In the base joint of a large industrial arm, a motor standing off-centre drives a hollow reducer through one large gear. Cables rise through its middle. Design that gear. z is up from the reducer's input flange.

1. Flange: 190 mm across, six M8 threads on a 168 mm circle, and a 137.9 mm pilot standing 4 mm high.
2. Pinion: module 2.5, 18 teeth, 165 mm from the axis, toothed from z = -2 to 26.
3. The gear also centres a ball bearing of 120 mm bore, 16 wide, whose inner ring starts at z = 27.
4. A fixed pipe, 100 mm across, passes through.
5. The housing leaves a radius of 151 mm, and its roof is at z = 28 outside the bearing.
6. Torque: 86 N m rated, 217 N m peak, both ways, at up to 570 rpm, in grease.
7. 300 pieces a year.

Centre distance and pinion leave one tooth count: 2 × 165 / 2.5 - 18 = 114. The tip circle is then 290 mm, 6 mm inside the housing.

At peak the teeth carry 217 / 0.1425 = 1.5 kN, which a 24 mm face takes easily. The pinion's teeth overlap it by 2 mm at both ends, so small height errors don't matter. I turn and hob it from 16MnCr5 and case-harden it, because the flanks run both ways for years. To grind only the bearing seat after that wouldn't be enough. Hardening can warp a disc this size by a tenth of a millimetre. The teeth meet at π × 0.285 × 570 / 60 = 8.5 m/s, so flanks left as hardened would be loud and wear unevenly, and the recess below could lose its play on the pilot. So the hob leaves 0.15 mm on each flank, and the case goes that much deeper. After hardening, the recess and the underside are hard-turned to size first, and then the flanks and the bearing seat are ground true to them.

A 137.94 mm recess, 5 deep, drops over the flange's pilot and centres the gear. With its 0.04 mm of play the gear can sit 0.02 mm off centre, so the teeth run out by 0.04 mm at most. A plain 138 mm recess would allow 0.1 mm, as much as the warp that the grinding takes out. Six M8 screws hold it, their heads sunk 9 mm so that nothing stands up under the roof.

Above the teeth a 127 mm shoulder lifts the bearing to z = 27, and its seat stops 1 mm short of the ring's far face. The 104 mm bore leaves 2 mm all round the fixed pipe.

The model, in CadQuery:

```python
"""J1 centre gear."""

import math
import cadquery as cq


def polar(radius, angle):
    return radius * math.cos(math.radians(angle)), radius * math.sin(math.radians(angle))


SLIP = 0.04
PILOT_PLAY = 0.1
BEARING_FIT = 0.01
LEAD_IN = 0.5
CLEAR = {3: 3.4, 4: 4.5, 5: 5.5, 6: 6.6, 8: 9, 10: 11, 12: 13.5, 16: 17.5, 20: 24}
HEAD = {3: 5.5, 4: 7, 5: 8.5, 6: 10, 8: 13, 10: 16, 12: 18, 16: 24}
PIPE = dict(d=100)
J1_REDUCER = dict(hollow=138, sun=314)
J1_GEARS = dict(module=2.5, wheel=114, wide=24)
J1_BEARING = dict(bore=120, wide=16, at=341)  # 6824


def half_tooth(module, teeth, radius):
    """Half the angle of a 20 degree involute tooth at a radius, with its share of the backlash."""
    base = module * teeth / 2 * math.cos(math.radians(20))
    involute = lambda angle: math.tan(angle) - angle
    return math.degrees((math.pi / 2 - BACKLASH) / teeth + involute(math.radians(20)) - involute(math.acos(min(base / radius, 1))))


BACKLASH = 0.06  # of the module, off each tooth


def spur(module, teeth, wide):
    """The gaps between involute teeth along z, one tooth on +x."""
    pitch = module * teeth / 2
    root, tip = pitch - 1.25 * module, pitch + 1.3 * module
    near, far = [
        [polar(r, middle + side * half_tooth(module, teeth, r)) for r in (root, (root + tip) / 2, tip)]
        for middle, side in ((0, 1), (360 / teeth, -1))
    ]
    gap = (
        cq.Workplane("XY")
        .moveTo(*near[0])
        .threePointArc(near[1], near[2])
        .lineTo(*far[2])
        .threePointArc(far[1], far[0])
        .close()
        .extrude(wide)
        .val()
    )
    return cq.Workplane("XY").polarArray(0, 0, 360, teeth).eachpoint(lambda loc: gap.moved(loc))


def tip_d(module, teeth):
    return module * (teeth + 2)


module, wheel, wide = J1_GEARS["module"], J1_GEARS["wheel"], J1_GEARS["wide"]
shoulder = J1_BEARING["at"] - J1_REDUCER["sun"]
top = shoulder + J1_BEARING["wide"] - 1
tip_r = tip_d(module, wheel) / 2
shoulder_r = (J1_BEARING["bore"] + 7) / 2
seat_r = (J1_BEARING["bore"] + BEARING_FIT) / 2

gear = (
    cq.Workplane("XZ")
    .polyline([
        (0, 0),
        (tip_r - LEAD_IN, 0),
        (tip_r, LEAD_IN),
        (tip_r, wide - LEAD_IN),
        (tip_r - LEAD_IN, wide),
        (shoulder_r, wide),
        (shoulder_r, shoulder - LEAD_IN),
        (shoulder_r - LEAD_IN, shoulder),
        (seat_r, shoulder),
        (seat_r, top - LEAD_IN),
        (seat_r - LEAD_IN, top),
        (0, top),
    ])
    .close()
    .revolve(360, (0, 0, 0), (0, 1, 0))
)

# After hardening, the recess and the underside are hard-turned, and the flanks and the bearing seat ground true to them
recess = cq.Workplane("XY").circle((J1_REDUCER["hollow"] - PILOT_PLAY + SLIP) / 2).extrude(5)
bore = cq.Workplane("XY").circle((PIPE["d"] + 4) / 2).extrude(top + 1)
gear = gear.cut(recess).cut(bore)

gear = gear.cut(spur(module, wheel, wide))

# Clearance holes for screws, with the heads sunk
screws = (
    cq.Workplane("XY", origin=(0, 0, wide))
    .polarArray(168 / 2, 30, 360, 6)
)
gear = (
    gear.cut(screws.circle(CLEAR[8] / 2).extrude(-wide))
    .cut(screws.circle(HEAD[8] / 2 + 1).extrude(-9))
)

result = gear
```
